Each of a robot's three driven wheels needs a housing that carries its shaft and its gear motor, six a year. Along the axle from the inner face of a 10 mm wall plate, outward positive, two bearings 35 × 17 × 10 mm sit at 0 to 10 and -32 to -22 mm; the plate has a 50 mm bore and four 6.6 mm holes on a 68 mm circle, countersunk outside, and the motor's face lies at -82 mm, with a 36 mm pilot and four 5.5 mm holes on a 70 mm circle. A 26 mm coupling turns inside, the floor plate is 44 mm below the axis, and the wheel loads the shaft with up to 450 N at 50.5 mm while the motor reacts with up to 36 N m.

With 450 N out at 50.5 mm and bearing centres 32 mm apart, the outer bearing carries 450 × (1 + 45.5/32) = 1.09 kN. A 6003 allows about three times that at rest, so the short spacing is enough.

I turn the housing from 6061-T6 bar in two set-ups. A 49.8 mm spigot centres it in the wall plate and holds the outer bearing within the plate's thickness. A 30 mm bore between the seats leaves a shoulder for each bearing. The seats open to opposite ends, so the second set-up has to be trued to the first.

Both flanges are 84 mm across and 10 mm thick, tapped M6 and M5, and clear the floor plate by 2 mm. Between them I turn a waist of 54 mm, which takes off about 0.54 kg and leaves 9 mm of wall around the 36 mm motor end.

CAD program (CadQuery, mm):

```python
"""Bearing housing."""

import cadquery as cq

wall_t = 10
housing_len, housing_d, housing_waist, housing_flange, housing_pilot = 82, 84, 54, 10, 49.8
housing_pcd, motor_pcd, motor_pilot, housing_bore = 68, 70, 36, 30
bearing_d = 35
bearing_w = 10
bearing_gap = 22
inner_bearing_s = -bearing_gap - bearing_w
tight = 0.012


housing_outside = [(housing_pilot / 2 - 0.5, wall_t), (housing_pilot / 2, wall_t - 0.5), (housing_pilot / 2, 0), (housing_d / 2, 0), (housing_d / 2, -housing_flange), (housing_waist / 2, -housing_flange),
                   (housing_waist / 2, housing_flange - housing_len), (housing_d / 2, housing_flange - housing_len), (housing_d / 2, -housing_len)]


def make_bearing_housing():
    seat = (bearing_d - tight) / 2
    profile = [*housing_outside, (motor_pilot / 2 + 0.5, -housing_len), (motor_pilot / 2, 0.5 - housing_len), (motor_pilot / 2, inner_bearing_s - 0.5), (seat, inner_bearing_s), (seat, -bearing_gap),
               (housing_bore / 2, -bearing_gap), (housing_bore / 2, 0), (seat, 0), (seat, wall_t - 0.5), (seat + 0.5, wall_t)]
    body = cq.Workplane("XZ").polyline(profile).close().revolve(360, (0, 0, 0), (0, 1, 0))
    housing_holes = cq.Workplane("XY").polarArray(housing_pcd / 2, 45, 360, 4).circle(6 / 2).extrude(-housing_flange)
    motor_holes = (
        cq.Workplane("XY", origin=(0, 0, -housing_len))
        .polarArray(motor_pcd / 2, 45, 360, 4)
        .circle(5 / 2)
        .extrude(housing_flange)
    )
    return body.cut(housing_holes).cut(motor_holes)


result = make_bearing_housing()
```
